Every cylinder leaves the works with its type, stroke and highest pressure marked on its slider, where a fitter can read them.

- Surface: one anodised aluminium face, 57 mm long and 35 mm wide, with edges rounded to R3 along its length.
- The marking needs a field of at least 25 x 14 mm.
- It must stay readable and in place with greasy fingers, wiping and -10 to 60 °C.
- The slider passes close to machine parts, so the marking may stand up no more than 0.2 mm.
- Text differs with the stroke; 20,000 a year in all.

Polyester film with its own adhesive resists grease and wiping, and can carry a different text for each stroke without touching the metal part. It is cut on a steel-rule die.

At 28 x 16 mm it holds the required field with a margin of at least 1 mm all round. The slider's rounded edges leave 29 mm of flat width, so the label lies flat whichever way it is turned. Corners of R1 are harder to catch and peel than sharp ones. The film is 0.1 mm thick, half of the allowed height.

The part in CadQuery (millimetres):

```python
"""Label."""

import cadquery as cq

LABEL_L, LABEL_W, LABEL_T, LABEL_R = 28, 16, 0.1, 1

result = (
    cq.Workplane("XY")
    .rect(LABEL_L, LABEL_W)
    .extrude(LABEL_T)
    .edges("|Z")
    .fillet(LABEL_R)
)
```
